- Carries the rotor and propeller of a motor that turns clockwise seen from above.
- Heights are from the motor's mounting face, where a 7 mm hole below leaves room.
- Two 3 x 8 x 4 mm ball bearings stand at 1.9 to 5.9 and 6.9 to 10.9. The rotor must slide out of them for repair.
- The rotor's cap has a 5.00 mm bore from 13.2 to 17.5 and is to be pressed on from above.
- The propeller hub stands from 17.5 to 24.5. It centres on a 5.02 mm bore over its lowest 4 mm. An M5 x 0.8 nut clamps it and must not work loose.
- Thrust of 5.4 N pulls the shaft upward. Propeller strikes push sideways at about 21.
- 4,000 a year.

A strike is the worst case. Every 100 N at height 21 bends the 2.99 mm journal with 100 x 10.1 / 2.62 = 385 MPa at the upper bearing. The bearings fix that diameter, so the answer is a hard steel: stainless 420, turned, hardened and ground.

The journal is 0.01 mm under the bearing bore, so the rotor slides out. A 4.2 mm step rests on the upper inner ring. The corner between journal and step is just where a strike bends the shaft most, and if it were sharp, the hardened steel could crack there. So it has a 0.1 mm radius, ground with the journal; the bearing's own 0.15 mm corner clears it. Even then the stress peaks at about 2.2 x 385 = 850 MPa for every 100 N. At the bottom, a 2.3 mm groove takes a clip, which holds the thrust through a 0.3 mm shim.

A 6.8 mm flange sits under the cap, so the nut's pull goes into the flange and not the press fit. The seat itself is 5.03 mm.

Above the cap, 4.4 mm of plain 5 mm shank centres the propeller, and the thread takes the last 8 mm. It's left-handed: drag holds the propeller back against a clockwise shaft, and that turns the nut tighter.

The part in CadQuery (millimetres):

```python
"""Shaft CW. The thread is right-handed on anticlockwise rotors and left-handed on clockwise ones."""

import cadquery as cq

BEARING_ID = 3
BEARING_W = 4
BEARING_Z = (1.9, 6.9)
TUBE_TOP = BEARING_Z[1] + BEARING_W
PRESS = 0.03
CAP_CEILING = 13.2
CAP_TOP = 17.5
PROP_SHAFT = 5
SHAFT_PROUD = 12.4
JOURNAL_D = BEARING_ID - 0.01  # ground to slide in the bearings, so that the bell comes off
SHAFT_END = -0.1
SHAFT_TOP = CAP_TOP + SHAFT_PROUD
SHAFT_STEP, SHAFT_FLANGE, FLANGE_T = 4.2, 6.8, 0.9
STEP_RADIUS = 0.1  # ground with the journal; clears the bearing's 0.15 corner
SHIM_T = 0.3
CLIP_GROOVE = 2.3
GROOVE_W = 0.65
GROOVE_TOP = BEARING_Z[0] - SHIM_T
LEAD_IN = 0.3


def section(points):
    """A half section (radius, z), to be revolved about z."""
    return cq.Workplane("XZ").polyline(points).close()


def shaft_section():
    journal, seat, screw = JOURNAL_D / 2, (PROP_SHAFT + PRESS) / 2, PROP_SHAFT / 2
    flange_z = CAP_CEILING - FLANGE_T
    lower = [(journal - 0.2, SHAFT_END), (journal, SHAFT_END + 0.2), (journal, TUBE_TOP), (SHAFT_STEP / 2, TUBE_TOP), (SHAFT_STEP / 2, flange_z), (SHAFT_FLANGE / 2, flange_z)]
    upper = [(screw - 0.6, SHAFT_TOP), (screw, SHAFT_TOP - 0.6), (screw, CAP_TOP), (seat, CAP_TOP - LEAD_IN), (seat, CAP_CEILING), (SHAFT_FLANGE / 2, CAP_CEILING)]
    return lower, upper


lower, upper = shaft_section()
shaft = section([(0, SHAFT_END), *lower, *upper[::-1], (0, SHAFT_TOP)]).revolve(360, (0, 0), (0, 1))

groove = (
    cq.Workplane("XY")
    .workplane(offset=GROOVE_TOP)
    .circle(BEARING_ID)
    .circle(CLIP_GROOVE / 2)
    .extrude(-GROOVE_W)
)
shaft = shaft.cut(groove)

# The corner between journal and step, where a strike bends the shaft most
reach = JOURNAL_D / 2 + 0.1
corner = cq.selectors.BoxSelector(
    (-reach, -reach, TUBE_TOP - 0.1), (reach, reach, TUBE_TOP + 0.1), boundingbox=True
)
shaft = shaft.edges(corner).fillet(STEP_RADIUS)

result = shaft
```
